In an ultrasonic press, a cylinder pushes on an upper block, and a lower block 263 mm beneath it carries the vibrating tool. Two side pieces, one of which is this part, pass the force from block to block. Measured from the tool's axis, both blocks reach from 52 mm behind it to 70 mm in front and are 120 mm wide, with M6 screws entering at 36 mm behind and 45 mm in front, 54 mm to each side. A converter 70 mm in diameter stands between the two pieces. The full 3.0 kN is shared by both and comes some two million times a year. The carriage moves up and down with every weld, so mass matters. That makes 60 pieces a year.

Each cheek carries 1.5 kN in compression and keeps the two blocks parallel. Strength is no issue, so I look for low mass and square ends. I mill it from 12 mm 6061 plate, 122 mm wide to match the blocks and 263 mm high. Flush with the blocks' sides, it leaves 13 mm to the converter.

A window 52 mm wide with 15 mm corners takes out the middle and leaves two legs of 35 x 12 mm. The tool's axis lies nearer the rear leg, which therefore takes about 910 N, or 2.2 MPa. Above and below the window 40 mm stay solid for the screws. These go into M6 threads, 17 mm deep, in the middle of each end face, where 3 mm of metal remains on either side.

The model, in CadQuery:

```python
"""Carriage cheek. x is measured from the tool's axis, y from the middle of the cheek's thickness, 54 mm beside that axis, and z from the cheek's lower end."""

import cadquery as cq

UP = (0, 0, 1)
DOWN = (0, 0, -1)
RIGHT = (1, 0, 0)
PITCH = {3: 0.5, 4: 0.7, 5: 0.8, 6: 1, 8: 1.25, 10: 1.5, 12: 1.75, 16: 2}
CARRIAGE_H = 323
CARRIAGE_BACK = -72
CARRIAGE_FRONT = 70
CARRIAGE_T = 20
END_BLOCK_T = 30
CHEEK_T, CHEEK_SCREW_XS = 12, (-36, 45)  # two cheeks carry the weld force straight from the upper block to the lower one


def tapped(body, plane, points, m, depth):
    """A blind thread, with the tap drill three pitches deeper."""
    pitch = PITCH[m]
    return (
        body.copyWorkplane(cq.Workplane(plane))
        .pushPoints(points)
        .cboreHole(m - pitch, m, depth, depth + 3 * pitch)
    )


CHEEK_H = CARRIAGE_H - 2 * END_BLOCK_T

back = CARRIAGE_BACK + CARRIAGE_T
width = CARRIAGE_FRONT - back

window = (
    cq.Workplane("XY", origin=(back + 35, 0, 40))
    .box(width - 2 * 35, CHEEK_T, CHEEK_H - 2 * 40, centered=(False, True, False))
    .edges("|Y")
    .fillet(15)
)
part = (
    cq.Workplane("XY", origin=(back, 0, 0))
    .box(width, CHEEK_T, CHEEK_H, centered=(False, True, False))
    .cut(window)
)
for z, way in ((0, DOWN), (CHEEK_H, UP)):
    part = tapped(part, cq.Plane((0, 0, z), RIGHT, way), [(x, 0) for x in CHEEK_SCREW_XS], 6, 17)

result = part
```
